On a lifting table's frame, one cylinder pushes up almost under the edge of a rail 45 mm high: the cylinder's axis is only 7.5 mm inside the rail's outer face, so the 155 × 75 mm plate on its rod juts out 30 mm beyond the rail. A block on that face must give the plate's two outer M6 screws a hold, 130 mm apart and 15 mm out from the rail, against a pull of up to 2240 N, at 8 bar, shared by four screws; it also carries the top of a chain guard of about 8.5 kg, whose back sheet hangs 38 mm out from the rail on two M6 screws 70 mm apart at the rail's mid-height. One is needed per table, 40 a year.

Without this block, half of the rod plate's screws would have nothing to go into. I make it 30 mm thick, so that it ends flush with the plate's edge and the screws sit in its middle. It is 45 mm high like the rail, so the plate bears on one level face. Its length of 148 mm leaves 9 mm beyond each screw's axis.

Each lower screw pulls with 2240 / 4 = 560 N, which an M6 thread in S235 holds easily. These threads are 18 mm deep and blind.

The guard's two threads go into the outer face, 12 mm deep. They stand 35 mm from the middle and the lower ones 65 mm, so the holes don't meet. The guard's back stays 8 mm off the block, to be bridged by spacers.

It is a length of 45 × 30 mm flat bar, sawn, drilled and tapped, which is cheap at 40 a year. It is tumbled, welded to the rail and painted with the frame, its threads masked.

The part in FreeCAD (millimetres):

```python
"""Guard lift pad. The origin is the block's middle, 15 mm out from the rail's face; the rail lies toward +y, and z points up."""

import math
import FreeCAD as App
import Part
from FreeCAD import Vector

PY = Vector(0, 1, 0)
PZ = Vector(0, 0, 1)
SIDES = (-1, 1)  # toward -x, toward +x
M = {3: (3, 0.5), 4: (4, 0.7), 5: (5, 0.8), 6: (6, 1), 8: (8, 1.25), 10: (10, 1.5), 12: (12, 1.75), 16: (16, 2), 20: (20, 2.5)}  # ISO 261: diameter, pitch
RUN_OUT, DRILL_POINT = 3, 118  # pitches of core hole under a blind thread; the drill's angle
BLIND_M6 = 12  # depth of thread
FINGER_GAP = 25  # ISO 13854: what a closing gap leaves for a finger
FLAT_TUBE = 45
BASE_TOP = 534
LIFT_XS = (-1200, 0, 1200)
LIFT_BODY_H = 57
ROD_SOCKET = (40, 18, 2)  # takes the rod's flats, and holds it while its screw is tightened
LIFT_ROD_OUT = FINGER_GAP + ROD_SOCKET[2]
CYLINDER_PLATE = (140, 75, 6)
ROD_PLATE, ROD_PLATE_HOLES = (155, 75, 10), (130, 45)
CYLINDER_Z = BASE_TOP + CYLINDER_PLATE[2]
ROD_PLATE_Z = CYLINDER_Z + LIFT_BODY_H + LIFT_ROD_OUT - ROD_SOCKET[2]
LIFT_UNDER = ROD_PLATE_Z + ROD_PLATE[2]
LIFT_Z = LIFT_UNDER + FLAT_TUBE / 2
LIFT_PAD_L, LIFT_PAD_W, LIFT_PAD_TAP = 148, 30, 18  # depth of thread
GUARD_HIGH_SCREWS = [(LIFT_XS[2] + s * 35, LIFT_Z) for s in SIDES]


def drill(shape, d, depth, way, points):
    for p in points:
        shape = shape.cut(Part.makeCylinder(d / 2, depth, p, way))
    return shape


def core(size):
    """The tap drill of a thread."""
    return round(size[0] - size[1], 1)


def tap(shape, size, length, way, points):
    """Blind threads, with the core hole and the drill's point beyond them."""
    r, depth = core(size) / 2, length + RUN_OUT * size[1]
    shape = drill(shape, size[0], length, way, points)
    shape = drill(shape, 2 * r, depth, way, points)
    for p in points:
        shape = shape.cut(Part.makeCone(r, 0, r / math.tan(math.radians(DRILL_POINT / 2)), p + way * depth, way))
    return shape


def make_lift_pad():
    pad = Part.makeBox(LIFT_PAD_L, LIFT_PAD_W, FLAT_TUBE, Vector(-LIFT_PAD_L / 2, -LIFT_PAD_W / 2, -FLAT_TUBE / 2))
    return tap(pad, M[6], LIFT_PAD_TAP, PZ, [Vector(s * ROD_PLATE_HOLES[0] / 2, 0, -FLAT_TUBE / 2) for s in SIDES])


pad = make_lift_pad()
pad = tap(pad, M[6], BLIND_M6, PY, [Vector(x - LIFT_XS[2], -LIFT_PAD_W / 2, 0) for x, z in GUARD_HIGH_SCREWS])

result = pad
Part.show(result)
```
